Design the rear wall of a nitrogen-filled dry cabinet, 300 a year, which must hold gas at 20 Pa over the room and accept four desiccant dryers or the plates that replace them. Each dryer needs an opening of 340 x 206 mm and six M4 screws, three across at 180 mm pitch and two rows 230 mm apart; from the centreline and the wall's lower edge, the openings' centres lie at ±300 mm and at 245 and 1515 mm. The side walls' lips, 20 mm deep, stand forward at ±575 mm, the floor's upper face meets the wall at 69 mm, corner posts touch it at ±558 mm, a stiffening rail crosses it from 1664 to 1702 mm, and the roof's rear flange stands on it at 1704 mm.

Gas pressure asks little of this wall: 20 Pa over 1.15 x 1.70 m is about 39 N in all. So 1 mm DC01 is enough, laser-cut and folded, with the posts and the rail to stiffen it.

Flanges 20 mm deep turn forward on all four edges. Those at the sides lie face to face with the side walls' lips for spot welds, and the upper one carries the roof's flange. Gas would pass between the welds, so sealant closes these seams. The corners are relieved for bending and welded shut afterwards, since each would otherwise leak.

The four openings have 5 mm corner radii. A 1 mm sheet holds little more than one turn of an M4 thread, so the 24 screw holes are 6 mm, for rivet nuts with closed ends that let no gas past the screws. The nuts' heads are 9 mm across, so between an opening and the nearest heads above and below it, 7.5 mm of flat sheet remains for a gasket.

The part in build123d (millimetres):

```python
"""Back. The origin is the middle of its outer face; +z points into the cabinet and +y down, so the lower edge lies at y = 852."""

from build123d import *

T = 1
BEND_R, RELIEF = 0.8, 2.5 * T  # inside radius, in thicknesses; from a bend's outer face to the end of its relief
WIDTH = 1200
HEIGHT = 1831
CLEARANCE = 105
TOP_H = 22
SHELL_TOP = HEIGHT - TOP_H
REAR_RETURN = 25
LIP = 20
RIVET_M4 = 6
PLATE_SCREWS = (180, 230, 3, 2)
PORT = (340, 206)
PLATES = [(x, z) for z in (350, 1620) for x in (-300, 300)]


def section(*points, t=T, bend=BEND_R):
    """Folded sheet seen end-on. The points follow one face, and the metal lies to their left."""
    points = [Vector(p) for p in points]
    left = [Vector(0, 0, 1).cross(b - a).normalized() for a, b in zip(points, points[1:])]
    middle = [p + (a + b) / (1 + a.dot(b)) * t / 2 for p, a, b in zip(points, left[:1] + left, left + left[-1:])]
    with BuildSketch() as profile:
        with BuildLine():
            FilletPolyline(*middle, radius=(bend + 0.5) * t)
        trace(line_width=t)
    return profile.sketch


def channel(w, h, lip=0, t=T):
    """A U, or with lips a C, standing on its back."""
    points = [(-w / 2, h), (-w / 2, 0), (w / 2, 0), (w / 2, h)]
    return section((lip - w / 2, h), *points, (w / 2 - lip, h), t=t) if lip else section(*points, t=t)


def tray(w, d, h, lip=0):
    """Four flanges folded up from z = 0, those at the ends of w with a lip. The corners are relieved; the welds that shut them aren't drawn"""
    with BuildPart() as part:
        for plane, profile, along in ((Plane.XZ, channel(w, h, lip), d), (Plane.YZ, channel(d, h), w)):
            with BuildSketch(plane):
                add(profile)
            extrude(amount=along / 2 - RELIEF, both=True)
        with BuildSketch(Plane.XY.offset(RELIEF)):  # between the reliefs the flanges nearly meet
            Rectangle(w, d)
            Rectangle(w - 2 * T, d - 2 * T, mode=Mode.SUBTRACT)
            with GridLocations(w, d, 2, 2):
                Rectangle(2.4 * T, 2.4 * T, mode=Mode.SUBTRACT)
        extrude(amount=h - (2 if lip else 1) * RELIEF)
    return part.part


middle = (SHELL_TOP + CLEARANCE) / 2
with BuildPart() as back:
    add(tray(WIDTH - 2 * REAR_RETURN, SHELL_TOP - CLEARANCE, LIP))
    with BuildSketch(), Locations(*[(x, middle - z) for x, z in PLATES]):
        RectangleRounded(*PORT, 5)
        with GridLocations(*PLATE_SCREWS):
            Circle(RIVET_M4 / 2)
    extrude(amount=T, mode=Mode.SUBTRACT)

result = back.part
```
